A 75 kg indoor robot rests its tail on one swivel castor, which stands in a round opening of the floor plate. This part holds the castor's top plate above that opening. We need 40 a year.

Datum: swivel axis, top of the floor plate, y forward.

- Castor plate: 100 x 85 mm, its top at z = 92; M8 holes at x ±40, y ±30.
- The castor sweeps a radius of 77 mm; the floor opening has a radius of 80 mm.
- Floor plate: M6 threads at x ±120, y 3 and 31, reached from above.
- A bumper rail lies on the floor plate. Its inner edges run from (±142, 0) to (±113, −45).
- Free length: y −70 to +80.
- Load: 500 N upward from the castor, doubled on sills.
- The castor throws up grit and mop water.
- It must come off from above.

The castor pushes up, so the part is a hat-shaped bridge whose feet are held down by screws. One laser-cut strip of 4 mm steel with four bends does it, zinc plated against mop water.

The legs stand 192 mm apart inside, which leaves 19 mm beside the swinging castor. The strip is 90 mm wide to back the 85 mm castor plate. At 1,000 N each row of castor screws takes 500 N, 58 mm from the leg's middle: 29 N m. Across two 9 mm holes the section has 192 mm³, so the stress is about 150 MPa, or 190 with the castor turned sideways, below the steel's 235. At 3 mm it would be 270 MPa, and the bridge would bend for good.

The feet reach out to 134 mm, and their rear corners are cut at a slant, 2 mm clear of the bumper rail.

The model, in FreeCAD:

```python
"""Castor bridge. Its feet are cut back to clear the bumper's rail."""

import math
import FreeCAD as App
import Part
from FreeCAD import Vector

SIDES = (1, -1)
CLEAR = {2: 2.4, 3: 3.4, 4: 4.5, 5: 5.5, 6: 6.6, 8: 9}  # ISO 273, medium


def pairs(*points):
    """Each point and its twin on the other side."""
    return [(side * x, y) for x, y in points for side in SIDES]


def square(x, y, about=(0, 0)):
    return [(about[0] + u, about[1] + v) for u, v in pairs((x, y), (x, -y))]


def polar(radius, turn):
    """A point in plan, so many degrees round from the tail toward +x."""
    return radius * math.sin(math.radians(turn)), -radius * math.cos(math.radians(turn))


BUMPER_R = 308
BUMPER_NOSE = 425
FLANK = 57.5  # the tail's flat flanks face this far round from -y
GLOBE_Z = 1350
FLOOR_Z, FLOOR_T, FLOOR_R = 30, 6, 271
FLOOR_TOP, FLOOR_NOSE = FLOOR_Z + FLOOR_T, BUMPER_NOSE - BUMPER_R + FLOOR_R
RAIL_FOOT = 13
CASTOR_H = 128  # total height, floor to plate top
CASTOR_HX = 80  # bolt holes apart, along the plate's length
CASTOR_HY = 60  # bolt holes apart, along its width
CASTOR_Y = -258
CASTOR_HOLES = square(CASTOR_HX / 2, CASTOR_HY / 2)
BRIDGE_T, BRIDGE_LEG, BRIDGE_FOOT, BRIDGE_W, BRIDGE_SCREWS = 4, 96, 134, 90, pairs((120, 31), (120, 3))


def through(shape, points, d):
    return shape.cut([Part.makeCylinder(d / 2, 2 * GLOBE_Z, Vector(x, y, -GLOBE_Z)) for x, y in points])


def rounded(points, radii):
    """A closed outline with a radius at each corner, 0 for a sharp one."""
    corners = []
    for before, p, after, r in zip(points[-1:] + points[:-1], points, points[1:] + points[:1], radii):
        if r == 0:
            corners.append((p,))
            continue
        a, b = (before - p).normalize(), (after - p).normalize()
        half = a.getAngle(b) / 2
        reach = r / math.tan(half)
        middle = p + (a + b).normalize() * (r / math.sin(half) - r)
        corners.append((p + a * reach, middle, p + b * reach))
    edges = []
    for corner, following in zip(corners, corners[1:] + corners[:1]):
        if len(corner) == 3:
            edges.append(Part.Arc(*corner).toShape())
        edges.append(Part.LineSegment(corner[-1], following[0]).toShape())
    return Part.Wire(edges)


def bent(line, thickness, width):
    """A bent strip. The line is its underside in x and z, with sharp corners; the inside radius is one thickness."""
    under = [Vector(x, -width / 2, z) for x, z in line]
    ups = [(b - a).cross(Vector(0, 1, 0)).normalize() for a, b in zip(under, under[1:])]
    over = [p + (a + b) * (thickness / (1 + a.dot(b))) for p, a, b in zip(under, [ups[0], *ups], [*ups, ups[-1]])]
    low, high = [0], [0]
    for a, b in zip(ups, ups[1:]):
        outside, inside = (low, high) if a.cross(b).y < 0 else (high, low)
        outside.append(2 * thickness)
        inside.append(thickness)
    low.append(0)
    high.append(0)
    section = Part.Face(rounded(under + over[::-1], low + high[::-1]))
    return section.extrude(Vector(0, width, 0))


def both_ways(*half):
    """A whole line from its +x half."""
    return [*((-x, z) for x, z in half[::-1]), *half]


def keel(radius, nose):
    """The base's outline: a circle, two tangent flanks and a straight nose."""
    x, y = polar(radius, FLANK)
    half = x - (nose + y) / math.tan(math.radians(FLANK))
    arc = Part.Arc(Vector(x, y, 0), Vector(0, radius, 0), Vector(-x, y, 0)).toShape()
    tail = Part.makePolygon([Vector(-x, y, 0), Vector(-half, -nose, 0), Vector(half, -nose, 0), Vector(x, y, 0)])
    return Part.Face(Part.Wire([arc, *tail.Edges]))


BRIDGE_H = CASTOR_H - FLOOR_TOP
BRIDGE_LINE = both_ways((BRIDGE_LEG, BRIDGE_H), (BRIDGE_LEG, 0), (BRIDGE_FOOT, 0))

room = keel(FLOOR_R - RAIL_FOOT - 2, FLOOR_NOSE).translated(Vector(0, -CASTOR_Y, -CASTOR_H))
bridge = bent(BRIDGE_LINE, BRIDGE_T, BRIDGE_W)
bridge = bridge.common(room.extrude(Vector(0, 0, 2 * CASTOR_H)))
bridge = through(bridge, CASTOR_HOLES, CLEAR[8])
bridge = through(bridge, BRIDGE_SCREWS, CLEAR[6])

result = bridge
Part.show(result)
```
